A drone's wings are joined by a tube that ends inside each wing. This rib holds the outer end of the tube's sleeve and hands its load to the main spar.

- Middle plane 241.5 mm from the centreline; x forward, z up.
- Skins at this station: leading edge x 859, z 127.5; trailing edge x 475, z 131.6. At the crest they lie 27.9 above and 12.8 below a reference line, which sags under the chord by up to 6.5, two thirds of the way back. Each is lined with 3 mm honeycomb.
- A strip lines the first 10 mm of the leading edge.
- The elevon servo's lead, three cores 3.6 mm wide together, passes through the rib at x 660, midway between the skins.
- Sleeve: 22 mm across, axis at x 720, z 133.5, square to the rib.
- Spar web: 3 mm plywood, crossing at x 746 and swept 28 degrees. The rib is lowered on to it from above.
- Load: 240 N up or down at the sleeve, at 5 g.
- Needed: 300 a year.

The load has only 26 mm to travel, from the sleeve to the spar, so that stretch stays solid: 12 mm of wood between the sleeve's hole and the spar's slot. Laser-cut 3 mm birch plywood is enough. Where the slot halves the rib's 34 mm depth, 240 N / (3 x 17 mm) = 4.7 MPa.

The slot runs from the lower edge to mid-height, and the web has the matching upper half, so the two lock together for gluing. A swept 3 mm web needs a slot 5.2 wide through a square-cut plate.

The rib's edge lies 3.2 mm inside the skins, for the lining and two glue lines. That leaves a little over 4 mm above the 22.2 mm sleeve hole. Three windows, ahead of the spar and behind the sleeve, save weight and keep 4 mm rails; the middle one also lets the servo's lead through.

CAD program (build123d, mm):

```python
"""Joiner rib, drawn flat: x runs forward, y is the wing's height z, and the thickness lies about z = 0."""

from functools import cache
from math import cos, radians, sin, sqrt, tan
from build123d import *

CORE = 3
PLY = 3
BOND = 0.1  # glue line under a skin
SEAM = 0.08  # half the glue line between two skins
M3_CLEAR = 3.4
HALF_SPAN = 1046
KINK_Y = 215
ROUND_Y = 988
WING = [(0, 1003, 123, 497, 126, 33.5, 15), (KINK_Y, 875, 127, 484, 131, 28.5, 13),
        (ROUND_Y, 411, 141.5, 236.5, 148, 10.8, 6), (HALF_SPAN, 360, 143, 218, 149.2, 9.5, 5.5)]
REFLEX = [(0, 0), (KINK_Y, 6.6), (ROUND_Y, 3.3), (HALF_SPAN, 2.8)]
SPAR_X, SPAR_SWEEP, SPAR_Y0, SPAR_Y1 = 874, 28, 6, 1003
CAP_W, CAP_T = 8, 0.8
NOSE_LAP, NOSE_STRIP, NOSE_STRIP_Y = 10, 0.4, (6, KINK_Y, 480, 740, ROUND_Y)  # both skins lap this far on to a strip inside the leading edge
LINING_Y = (45.8, 1007.5)
JOINER_X = 720
JOINER_Z = 133.5
SLEEVE_D = 22
SLEEVE_Y1 = 244
PIN_X = 620
PIN_Z = 129
BUSH_D = 12
BUSH_L = 48
BUSH_KEY = (1.5, 3)
LEAD_X = 646
RIB_RAIL = 4  # left above and below a rib's windows
RIBS = {"root": (2.1, 545, [(640, 698), (892, 965)]),
        "lug": (44.2, 548, [(904, 948)]),
        "joiner": (241.5, 545, [(594, 630), (638, 696), (766, 828)]),
        "middle": (385, 496, [(544, 584), (592, 648), (688, 744)]),
        "elevon": (521.7, 454, [(502, 576), (614, 662)]),
        "outer": (770, 381.3, [(426, 448), (482, 512)])}
RIB_HOLE, RIB_HOLES = 18, {"root": range(752, 865, 28), "lug": range(752, 830, 28)}  # only round holes where shear runs from joiner to spar
FRONT_CATCH, REAR_CATCH = (882, 96), (672, 103)  # x, z
BLADE_BOLTS = [(0, 28), (0, 46)]
TONGUE_BOLTS = [(-7, 28), (7, 28)]
BLADE_DOWELS, TONGUE_DOWELS = [(0, 20), (0, 54)], [(-15, 28), (15, 28)]  # for the lug rib only
DOWEL_DRILLED = 3.1
CUT = Mode.SUBTRACT


def along(rows, at):
    """The row at a station, on straight lines between the given ones."""
    a, b = next((pair for pair in zip(rows, rows[1:]) if at <= pair[1][0]), rows[-2:])
    return [p + (q - p) * (at - a[0]) / (b[0] - a[0]) for p, q in zip(a[1:], b[1:])]


def steps(a, b, count):
    return [a + (b - a) * k / (count - 1) for k in range(count)]


def curve(points):
    return Edge.make_spline([Vector(p) for p in points], parameters=list(range(len(points))))


def closed(*runs):
    """One outline through runs of points: a spline along each run, a straight line to the next."""
    edges = []
    for run, after in zip(runs, runs[1:] + runs[:1]):
        if len(run) > 1:
            edges.append(curve(run))
        if (Vector(run[-1]) - Vector(after[0])).length > 1e-6:
            edges.append(Edge.make_line(run[-1], after[0]))
    return Wire(edges)


def outline(points, radius=0):
    face = Face(Wire.make_polygon(points))
    face = face.fillet_2d(radius, face.vertices()) if radius else face
    return face if face.normal_at().Z > 0 else -face


def wing_shape(u):
    """Thickness along the chord, 1 at the crest; hollow toward the trailing edge."""
    return sqrt(u) * (1 - u) ** 1.35 / 0.34


def reflex(u, y):
    return along(REFLEX, abs(y))[0] * 6.75 * u * u * (u - 1)


def wing_z(x, y, side, out=0, share=1):
    """Height of the inside of the upper (1) or lower (-1) skin, or `out` beyond it."""
    nose, nose_z, tail, tail_z, above, below = along(WING, abs(y))
    u = min(max((nose - x) / (nose - tail), 0), 1)
    return nose_z + (tail_z - nose_z) * u + reflex(u, y) + side * (SEAM + out + share * (above if side > 0 else below) * wing_shape(u))


def wing_mid(x, y):
    return (wing_z(x, y, 1) + wing_z(x, y, -1)) / 2


SPAR_WAY = Vector(-sin(radians(SPAR_SWEEP)), cos(radians(SPAR_SWEEP)), 0)


def spar_x(y):
    return SPAR_X - y * tan(radians(SPAR_SWEEP))


@cache
def cap_line(side):
    """Outer face of a spar cap, a glue line from the skin: it bends with the wing at the kink."""
    def room(y):
        return min(side * wing_z(spar_x(y) + a * SPAR_WAY.Y, y - a * SPAR_WAY.X, side) for a in (-CAP_W / 2, CAP_W / 2))
    rows = [(y, room(y)) for y in (SPAR_Y0, KINK_Y, ROUND_Y, SPAR_Y1)]
    sag = max(along(rows, y)[0] - room(y) for y in steps(SPAR_Y0, SPAR_Y1, 60)) + BOND / 2
    return [(y, side * (z - sag)) for y, z in rows]


def cap_z(y, side, inward=0):
    return along(cap_line(side), y)[0] - side * inward


def spar_mid(y):
    return (cap_z(y, 1) + cap_z(y, -1)) / 2


def flat(sketch, thickness=PLY):
    """A cut plate, about its middle plane."""
    with BuildPart() as plate:
        extrude(sketch, thickness / 2, dir=(0, 0, 1), both=True)
    return plate.part


NOSE_ENDS = [Vector(along(WING, y)[0], y) for y in (NOSE_STRIP_Y[0], NOSE_STRIP_Y[-1])]
NOSE_WAY = (NOSE_ENDS[1] - NOSE_ENDS[0]).cross(Vector(0, 0, 1)).normalized()  # in plan, square to the leading edge


def rib_edge(y, side, xs, inset=BOND):
    """A rib's edge is square, so it follows whichever of its two faces has less room."""
    return [(x, side * min(side * wing_z(x, y + d, side, -inset) for d in (-PLY / 2, PLY / 2))) for x in xs]


def rib_face(y, rear, inset):
    """The nose is stepped to carry the nose strip; the rest lies `inset` under the skins."""
    nose = along(WING, y + PLY / 2)[0]
    step = nose - (NOSE_LAP + 0.7) / NOSE_WAY.X
    front, back = steps(nose - 4, step, 4), [step + (rear - step) * u ** 1.8 for u in steps(0, 1, 16)]
    return Face(closed(*[rib_edge(y, side, xs[::side], under) for side in (1, -1) for xs, under in ((front, NOSE_STRIP + 4 * BOND), (back, inset))[::side]]))


def skew(width):
    """Length of the slot that lets a swept strip of this width through a plywood plate."""
    return width / SPAR_WAY.Y + PLY * tan(radians(SPAR_SWEEP)) + 0.2


def on_lug_rib(front, rear):
    return [(c[0] + x, c[1] + z) for c, holes in ((FRONT_CATCH, front), (REAR_CATCH, rear)) for x, z in holes]


TONGUE_SCREWS, RIB_DOWELS = on_lug_rib(BLADE_BOLTS, TONGUE_BOLTS), on_lug_rib(BLADE_DOWELS, TONGUE_DOWELS)
name = "joiner"

y, rear, windows = RIBS[name]
inset = BOND if y < LINING_Y[0] else CORE + 2 * BOND
with BuildSketch() as rib:
    add(rib_face(y, rear, inset))
    for x0, x1 in windows:
        corners = rib_edge(y, -1, (x0, x1), inset + RIB_RAIL) + rib_edge(y, 1, (x1, x0), inset + RIB_RAIL)
        add(outline(corners, 2), mode=CUT)
    for x in RIB_HOLES.get(name, ()):
        with Locations((x, wing_mid(x, y))):
            Circle(RIB_HOLE / 2, mode=CUT)
    if y > SPAR_Y0:
        with Locations((spar_x(y), spar_mid(y) + 0.05)):
            Rectangle(skew(PLY), 40, align=(Align.CENTER, Align.MAX), mode=CUT)
        with Locations(*[(spar_x(y), cap_z(y, s, CAP_T + 0.1) + s * 5) for s in (1, -1)]):
            Rectangle(skew(CAP_W), 10, mode=CUT)
    if y < SLEEVE_Y1:
        with Locations((JOINER_X, JOINER_Z)):
            Circle(SLEEVE_D / 2 + 0.1, mode=CUT)
    if y < BUSH_L:
        with Locations((PIN_X, PIN_Z)):
            Circle(BUSH_D / 2 + 0.1, mode=CUT)
            Rectangle(BUSH_D / 2 + BUSH_KEY[0] + 0.2, BUSH_KEY[1] + 0.2, align=(Align.MIN, Align.CENTER), mode=CUT)
    if name == "lug":
        with Locations(*TONGUE_SCREWS):
            Circle(M3_CLEAR / 2, mode=CUT)
        with Locations(*RIB_DOWELS):
            Circle(DOWEL_DRILLED / 2, mode=CUT)
        with Locations((LEAD_X, wing_mid(LEAD_X, y))):
            Circle(5, mode=CUT)

result = flat(rib.sketch)
```
